Sliding table for a belt axis. Datum: middle of the rail's underside, x along the rail.

- Guides: 8 mm rods at y ±16.5, z 34.5. Four grooved rollers, 22 mm across, 19 mm at the groove, 10 mm wide, each under a 1.5 mm spacer.
- Two roller studs have M6 threads. Two have 5 mm eccentric shanks and M5 nuts, tightened from above by box spanner.
- Felts, 6 mm thick, wipe the rods outside the rollers.
- Rail head: 35.6 mm wide, top at z 41; its ledge is at z 28.
- Belt clamps, 40.8 mm wide, slide under the deck, top at z 49.7. In each end a block, 36 x 13 mm, top at z 51, takes 284 N from its clamp; screws from above hold it by its two M4 threads, at x ±43, y ±13.
- Top: flat, above z 55.5; M5 threads at x ±11 and ±43.5, y ±36; a 39.92 mm tenon, 1.7 mm high, along x.
- Load: 160 N down or 75 N up.
- 450 a year.

The tunnel over the rail, the guide grooves for the clamps and the sunk band on top all run lengthwise, so the carriage is sawn from its own 6061 extrusion. Nests and holes are then milled, and so are the band's flanks, as an extrusion holds such a width only to a few tenths of a millimetre. The die therefore makes the band 39 mm wide, which leaves 0.5 mm a side to mill off.

A roller touching its rod has its centre at y = 16.5 + 4 + 9.5 = 30 mm. The nests are 24 mm wide and end at z 41, which puts the rollers level with the rods. They stand at x ±27, and the felts at ±45, in slots 5.2 mm wide that squeeze them by 0.8 mm. That makes the body 102 mm long; it is 88 mm wide.

On the eccentric side, 13 mm wells from above admit the spanner and leave 7 mm of metal around the shank. On the fixed side the M6 thread has the full 16 mm.

The top is at z 57 and the underside at z 30, 2 mm over the rail's ledge. The band is 40 mm wide and 2 mm deep, so the tenon has 0.08 mm of play. The deck below it is 5 mm thick.

The part in build123d (millimetres):

```python
"""Carriage."""

from build123d import *

PITCH = {3: 0.5, 4: 0.7, 5: 0.8, 6: 1.0}
CLEAR = {3: 3.4, 4: 4.5, 5: 5.5}
EDGE = 0.5
RAIL_H = 41
ROD_D, ROD_Y, ROD_Z = 8, 16.5, 34.5
CAR_L, CAR_W, CAR_R = 102, 88, 4
CAR_Z0, CAR_Z1 = 30, 57  # the top stands 1.5 over z 55.5, which it has to clear
TUNNEL_W, TUNNEL_KNEE, TUNNEL_TOP_W, TUNNEL_Z = 42.4, 38, 37, 50
BAND_W, BAND_Z = 40, 55  # the sunk band takes a cross plate's tenon
FLUTES, FLUTE_DEPTH = (10.5, 12.5, 14.5, 16.5), 0.3
WINDOW = (26, 8, 2.2)
TOOL_X, TOOL_Y, TOOL_THREAD = (43.5, 11), 36, 11.5
CORNER_HOLES = [(i * TOOL_X[0], j * TOOL_Y) for j in (-1, 1) for i in (j, -j)]
TOOL_HOLES = CORNER_HOLES + [(i * TOOL_X[1], j * TOOL_Y) for j in (1, -1) for i in (-j, j)]
ROLLER_D = 22
ROLLER_W = 10
ROLLER_ROOT_D = 19
ROLLER_X, ROLLER_Y = 27, ROD_Y + (ROD_D + ROLLER_ROOT_D) / 2
ROLLERS = [(i * ROLLER_X, j * ROLLER_Y) for j in (-1, 1) for i in (-1, 1)]
ROLLER_Z = ROD_Z - ROLLER_W / 2
SPACER = (6.1, 12, 1.5)  # ground, so that the four grooves lie in one plane
NEST_D, NEST_Z = ROLLER_D + 2, ROLLER_Z + ROLLER_W + SPACER[2]
ECCENTRIC_HOLE = 5
LOCK_WELL_D, LOCK_Z = 13, 48
WIPER_X, WIPER_T, WIPER_Y, WIPER_Z = 45, 6, (18.5, 26), 39
WIPER_PRESS = 0.8  # the felt is squeezed so much by its nest, and by the rod
WIPER_NEST_W = WIPER_T - WIPER_PRESS
END_L = 13
END_W = TUNNEL_TOP_W - 1
END_R = 3.5
END_TOP = TUNNEL_Z + 1  # the carriage end slides in against this step in the deck
END_SEAT = (2 * END_L, END_W + 0.6, END_R)
END_SCREW_X, END_SCREW_Y, END_WELL_D, END_WELL_Z = 43, 13, 8.5, 52.8
GUIDE_W = 41.4
GUIDE_H = 3.3
DOWN = (Align.CENTER, Align.CENTER, Align.MAX)


def mirrored(half):
    return half + [(-u, *rest) for u, *rest in reversed(half)]


def oblong(length, width, radius, u=0, v=0):
    return [(u + i * length / 2, v + j * width / 2, radius) for i, j in ((-1, -1), (1, -1), (1, 1), (-1, 1))]


def outline(corners, plane=Plane.XY):
    """A face with those corners, each rounded by its radius."""
    points = [c[:2] for c in corners]
    if sum(a[0] * b[1] - a[1] * b[0] for a, b in zip(points, points[1:] + points[:1])) < 0:
        points.reverse()
    with BuildSketch() as sketch:
        Polygon(*points, align=None)
        for u, v, *radius in corners:
            if radius and radius[0]:
                fillet(sketch.vertices().sort_by_distance((u, v, 0))[0], radius[0])
    return plane * sketch.sketch


def face_at(axis, at, outward=1):
    """Gives the place of a hole (u, v) in the face at that coordinate, its z pointing out of the piece."""
    plane = {"x": Plane.YZ.offset(at), "y": Plane.XZ.offset(-at), "z": Plane.XY.offset(at)}[axis]
    over = (outward < 0) != (axis == "y")
    return lambda u, v: plane.location * Pos(u, v) * Rot(180 * over, 0, 0)


def holes(face, points, d, depth, mouth=0):
    """Plain holes in the piece being built, countersunk at 90 degrees to the mouth's diameter."""
    with Locations(*(face(*p) for p in points)):
        Cylinder(d / 2, depth, align=DOWN, mode=Mode.SUBTRACT)
        if mouth:
            Cone(d / 2, mouth / 2, (mouth - d) / 2, align=DOWN, mode=Mode.SUBTRACT)


def core_depth(d, thread):
    return thread + 3 * PITCH[d]


def blind_threads(face, points, d, thread):
    holes(face, points, d, thread)
    holes(face, points, d - PITCH[d], core_depth(d, thread))


def carriage_section(band=BAND_W):
    flutes = [c for y in reversed(FLUTES) for c in ((y + 2 * FLUTE_DEPTH, BAND_Z), (y, BAND_Z - FLUTE_DEPTH), (y - 2 * FLUTE_DEPTH, BAND_Z))]
    guide = [(GUIDE_W / 2, TUNNEL_Z, 0.3), (GUIDE_W / 2, TUNNEL_Z - GUIDE_H, 0.3), (TUNNEL_TOP_W / 2, TUNNEL_Z - GUIDE_H, 0.3)]
    return outline(mirrored([*guide, (TUNNEL_TOP_W / 2, RAIL_H + 1), (TUNNEL_W / 2, TUNNEL_KNEE), (TUNNEL_W / 2, CAR_Z0, EDGE),
                             (CAR_W / 2, CAR_Z0, EDGE), (CAR_W / 2, CAR_Z1, EDGE), (band / 2, CAR_Z1), (band / 2, BAND_Z), *flutes]))


END_SCREWS = [(i * END_SCREW_X, j * END_SCREW_Y) for i in (-1, 1) for j in (i, -i)]

top, under = face_at("z", CAR_Z1), face_at("z", CAR_Z0, -1)
height = CAR_Z1 - CAR_Z0
with BuildPart() as piece:
    extrude(Plane.YZ * carriage_section(), CAR_L / 2, both=True)
    extrude(outline(oblong(CAR_L, CAR_W, CAR_R)), CAR_Z1, mode=Mode.INTERSECT)
    extrude(outline(oblong(*WINDOW)), CAR_Z1, mode=Mode.SUBTRACT)
    for way in (-1, 1):
        extrude(outline(oblong(*END_SEAT, u=way * CAR_L / 2)), END_TOP, mode=Mode.SUBTRACT)
    blind_threads(top, TOOL_HOLES, 5, TOOL_THREAD)
    holes(top, END_SCREWS, CLEAR[4], height)
    holes(top, END_SCREWS, END_WELL_D, CAR_Z1 - END_WELL_Z)
    holes(under, ROLLERS, NEST_D, NEST_Z - CAR_Z0)
    holes(top, ROLLERS[:2], 6, height, 6 + 2 * EDGE)
    holes(top, ROLLERS[2:], ECCENTRIC_HOLE, height)
    holes(top, ROLLERS[2:], LOCK_WELL_D, CAR_Z1 - LOCK_Z)
    with BuildSketch(Plane.XY.offset(CAR_Z0)):
        with GridLocations(2 * WIPER_X, 0, 2, 1):
            SlotCenterToCenter(2 * WIPER_Y[1], WIPER_NEST_W, rotation=90)
    extrude(amount=WIPER_Z - CAR_Z0, mode=Mode.SUBTRACT)

result = piece.part
```
